The column of a stone saw carries an overhung saw head. Its foot joins the welded column to the machine's base and sets it upright.

Datum: the middle of the column's front face, x forward, y sideways.

- Column: a welded steel box from x = -300 to 0, 530 wide.
- Base: two level pads, 480 long in x, 80 wide and 32 high, centred at x = -110, y = ±305. Each has four M16 threads at a pitch of 130 and a 20 mm dowel in its middle.
- A bellows frame is screwed on top at x = 118, y = ±150, with M5.
- Moments at the foot: 12 kN m sideways, 6 kN m forward.
- The column must come back to the same place after removal and stand square to its guide rails.
- Water may get inside the column and must drain.
- 60 a year.

I choose a 25 mm S235 plate, 480 x 680, so that it covers both pads' length and reaches 75 mm past the column on each side for the bolts.

The worst bolt takes 12 / (4 x 0.61) = 4.9 kN from the sideways moment and 6.9 kN from the forward one, about 12 kN. It pulls 40 mm outside the column's side wall and 5 mm behind its back, so the wall holds only 60 mm of the strip that bends. At 23 thick that is 91 MPa, and the plate yields at 225.

Welding pulls the plate out of flat. Only two strips, 80 wide along the sides, therefore touch the pads. They are milled 2 mm deep after welding, square to the rails, and the rest stays clear. Eight 17.5 mm holes take the bolts. A reamed 20 mm hole at y = -305 and a slot at y = 305, 20 wide in x and 22 long in y, take the dowels, which bring the column back to its place. Two round holes, 610 mm apart on two welded pieces, can't be relied on to meet both dowels, as a reamed hole leaves only some 0.02 mm. The slot leaves 1 mm either way in y, more than the 0.75 mm of the bolt holes, and its width still keeps the column from turning.

A window of 190 x 440 inside the box drains it. Two M5 threads take the bellows frame, and six 6.6 mm tooling holes complete the plate.

The model, in build123d:

```python
"""Column foot. x and y start at the brief's datum; z is up from the floor, and the pads' tops are at z = 356."""

from functools import cache
from itertools import product as combinations
from build123d import *

UP, DOWN, RIGHT, LEFT, BACK, FRONT = (0, 0, 1), (0, 0, -1), (1, 0, 0), (-1, 0, 0), (0, 1, 0), (0, -1, 0)
CUT = Mode.SUBTRACT


def both(offset, centre=0):
    return centre - offset, centre + offset


def row(count, pitch, centre=0):
    return [centre + pitch * (k - (count - 1) / 2) for k in range(count)]


def grid(*axes):
    """Every point from these coordinates; each is one number or several."""
    return list(combinations(*(a if isinstance(a, (list, tuple)) else [a] for a in axes)))


def level(points, z):
    return [(*p[:2], z) for p in points]


CLEAR = {3: 3.4, 4: 4.5, 5: 5.5, 6: 6.6, 8: 9, 10: 11, 12: 13.5, 16: 17.5}
TOOLING = CLEAR[6]  # holes by which a piece is screwed down while it is machined
FACED_PLATE = 25  # plate that is milled once it is welded in
WALL = 12
WEB = 10
HEAVY = 20
MODULE = 4
PINION_TEETH = 24
PINION_RADIUS = MODULE * PINION_TEETH / 2
RACK_SIZE = 40
CARRIER_Z = (565, 605)
PINION_Z = CARRIER_Z[0] - RACK_SIZE + MODULE - PINION_RADIUS
TABLE_GEAR = (90, 103, 135, 130, 35, 130, 165, 280)  # NMRV 090, standing with its worm and motor below
SHIM = (35, 2)  # under the drive plate; its thickness sets the backlash
BASE_TOP = PINION_Z - TABLE_GEAR[2] - HEAVY - SHIM[1]
COLUMN_FRONT = -830
COLUMN_HALF = 265
COLUMN_DEPTH = 300
COLUMN_TOP = 2150
COLUMN_FACE = 25
BASE_PAD = (480, 80, 32)
BASE_PAD_Y = 305
FOOT_REBATE = (260, 2)
COLUMN_SEAT = BASE_TOP + BASE_PAD[2]
COLUMN_Z = (COLUMN_SEAT - FOOT_REBATE[1] + FACED_PLATE, COLUMN_TOP - HEAVY)
COLUMN_FOOT_X, COLUMN_BOLT_X = -110, row(4, 130)
COLUMN_FOOT = (both(BASE_PAD[0] / 2, COLUMN_FOOT_X), both(340))
COLUMN_FOOT_HOLES = grid([COLUMN_FOOT_X + x for x in COLUMN_BOLT_X], both(BASE_PAD_Y), COLUMN_Z[0])
COLUMN_DOWELS, COLUMN_FOOT_TOOLING = grid(COLUMN_FOOT_X, both(BASE_PAD_Y), COLUMN_Z[0]), grid((-325, 40, 105), both(220), COLUMN_Z[0])
DIAPHRAGM_WINDOW = (190, 440)
DOWEL = (20, 50)
DOWEL_SLOT = (DOWEL[0], 22)  # for the second dowel, long toward the first
W_BELLOWS_FRONT = -722
FRAME_SCREW_X = both(150)
COLUMN_FRAME_LIP = 20
COLUMN_FRAME_HOLES = grid(W_BELLOWS_FRONT - COLUMN_FRONT + COLUMN_FRAME_LIP / 2, FRAME_SCREW_X)


def facing(way, points):
    """Places at these points whose z looks along way."""
    turn = {UP: (0, 0, 0), DOWN: (180, 0, 0), RIGHT: (0, 90, 0), LEFT: (0, -90, 0), BACK: (-90, 0, 0), FRONT: (90, 0, 0)}[way]
    return [Location(tuple(p), turn) for p in points]


def block(x, y, z, mode=Mode.ADD):
    with Locations((min(x), min(y), min(z))):
        Box(abs(x[1] - x[0]), abs(y[1] - y[0]), abs(z[1] - z[0]), align=Align.MIN, mode=mode)


def holes(diameter, depth, points, way=UP):
    """Holes in a face that looks along way."""
    with Locations(*facing(way, points)):
        Cylinder(diameter / 2, depth, align=(Align.CENTER, Align.CENTER, Align.MAX), mode=CUT)


def slab(plane, outline, thickness, mode=Mode.ADD, taper=0):
    with BuildSketch(plane) as sketch:
        Polygon(*outline, align=None)
    extrude(sketch.sketch, thickness, dir=plane.z_dir, taper=taper, mode=mode)


def tablet(plane, centre, size, radius, thickness, mode=Mode.ADD):
    """A rectangle with round corners, or a slot."""
    with BuildSketch(plane) as sketch:
        with Locations(centre):
            if 2 * radius < min(size):
                RectangleRounded(*size, radius)
            else:
                SlotOverall(max(size), min(size), rotation=90 * (size[1] > size[0]))
    extrude(sketch.sketch, thickness, dir=plane.z_dir, mode=mode)


def flat(plane, x, y, thickness):
    slab(plane, [(x[0], y[0]), (x[1], y[0]), (x[1], y[1]), (x[0], y[1])], thickness)


COLUMN_INSIDE = ((WEB - COLUMN_DEPTH, -COLUMN_FACE), both(COLUMN_HALF - WALL))
FOOT_REBATES = [(COLUMN_FOOT[0], (side * FOOT_REBATE[0], side * COLUMN_FOOT[1][1]), (COLUMN_SEAT - FOOT_REBATE[1], COLUMN_SEAT)) for side in (-1, 1)]


def column_foot_blank():
    with BuildPart() as blank:
        underside = Plane.XY.offset(COLUMN_Z[0] - FACED_PLATE)
        flat(underside, *COLUMN_FOOT, FACED_PLATE)
        tablet(underside, (sum(COLUMN_INSIDE[0]) / 2, 0), DIAPHRAGM_WINDOW, 40, FACED_PLATE, CUT)
    return blank.part


@cache
def make_column_foot():
    with BuildPart() as foot:
        add(column_foot_blank())
        for rebate in FOOT_REBATES:
            block(*rebate, CUT)
        holes(CLEAR[16], FACED_PLATE, COLUMN_FOOT_HOLES)
        holes(DOWEL[0], FACED_PLATE, COLUMN_DOWELS[:1])
        tablet(Plane.XY.offset(COLUMN_Z[0] - FACED_PLATE), COLUMN_DOWELS[1][:2], DOWEL_SLOT, DOWEL[0] / 2, FACED_PLATE, CUT)
        holes(TOOLING, FACED_PLATE, COLUMN_FOOT_TOOLING)
        holes(5, 14, level(COLUMN_FRAME_HOLES, COLUMN_Z[0]))
    return foot.part


result = make_column_foot()
```
